The rotor core of a ten-pole servo motor is a stack of these sheets, 80 mm long.
- Shaft: seat 30.07 mm across, with a keyway 4 mm wide and 2 mm deep. The core slides on and is bonded.
- Magnets: ten round the core, flat underneath, 13.2 mm wide and 3.7 mm thick. Their crowns must lie 25.2 mm from the axis, evenly spaced, and they are bonded too.
- Torque 26.5 N m at peak; 6,000 rpm.
- Flux 0.88 mWb a pole.
- The stack must hold together for handling.
- The stator's sheets have a 52 mm hole whose waste is free to use.
- 2.3 million a year.

The free waste decides the process: a sheet 47.3 mm over its corners fits in a 52 mm slug, so it is stamped from the middle of each stator sheet and uses the same electrical steel.

Flat magnets want flats, and 25.2 - 3.7 puts these 21.5 mm from the axis. Between each two stands a nib 1.2 mm high. The nibs leave 13.3 mm for a 13.2 mm magnet, so they set the spacing without a jig.

The bore is 30.15 mm, which leaves 0.04 mm all round for the bond. Peak torque loads that bond with only 26.5 / 0.015 / (π x 30 x 80) = 0.23 MPa. A tab in the keyway sets the angle. The ring between bore and flat is 6.4 mm wide and carries half a pole's flux at about 0.9 T. Five half-sheared pegs along its middle clinch the sheets together.

The part in CadQuery (millimetres):

```python
"""Rotor lamination."""

import math
import cadquery as cq

SHEET = 0.35
INTERLOCK_H = 0.2  # half-sheared pegs, each clinched in the pit of the next sheet
INTERLOCK_D = 2
CORE_BORE = 30.15  # room for retaining compound, which also fills the key's play
CORE_TAB = (3.9, 1.6)
ROTOR_PEG_CIRCLE = 36.6  # one under every second pole
POLES = 10
CORE_FLAT = 21.5
NIB_H = 1.2
MAGNET_W = 13.2


def turned(point, degrees):
    c, s = math.cos(math.radians(degrees)), math.sin(math.radians(degrees))
    return (point[0] * c - point[1] * s, point[0] * s + point[1] * c)


def interlocked(sheet):
    """A sheet with a pit under each peg."""
    pegs = (
        cq.Workplane("XY")
        .polarArray(ROTOR_PEG_CIRCLE / 2, 270, 360, POLES // 2)
        .circle(INTERLOCK_D / 2)
        .extrude(INTERLOCK_H)
    )
    return sheet.cut(pegs).union(pegs.translate((0, 0, SHEET)))


def rotor_corners():
    """Ten flats, with a nib between each two that sets the magnets' pitch."""
    side = MAGNET_W / 2 + 0.05
    pole = [(CORE_FLAT + NIB_H, -side), (CORE_FLAT, -side), (CORE_FLAT, side), (CORE_FLAT + NIB_H, side)]
    return [turned(c, 90 + 360 * k / POLES) for k in range(POLES) for c in pole]


def from_axis(edge):
    return math.hypot(edge.Center().x, edge.Center().y)


NIB_ROOT = 23  # between the nibs' inner and outer corners, from the axis

flat = (
    cq.Workplane("XY")
    .polyline(rotor_corners())
    .close()
    .extrude(SHEET)
    .edges("|Z")
    .filter(lambda e: from_axis(e) > NIB_ROOT)
    .fillet(0.25)
    .edges("|Z")
    .filter(lambda e: from_axis(e) < NIB_ROOT)
    .fillet(0.15)
)
bore = cq.Workplane("XY").circle(CORE_BORE / 2).extrude(SHEET)
tab = (
    cq.Workplane("XY")
    .box(CORE_TAB[0], 2 * CORE_TAB[1], SHEET, centered=(True, True, False))
    .edges("|Z")
    .fillet(0.3)
    .translate((0, CORE_BORE / 2, 0))
)

result = interlocked(flat.cut(bore).union(tab))
```
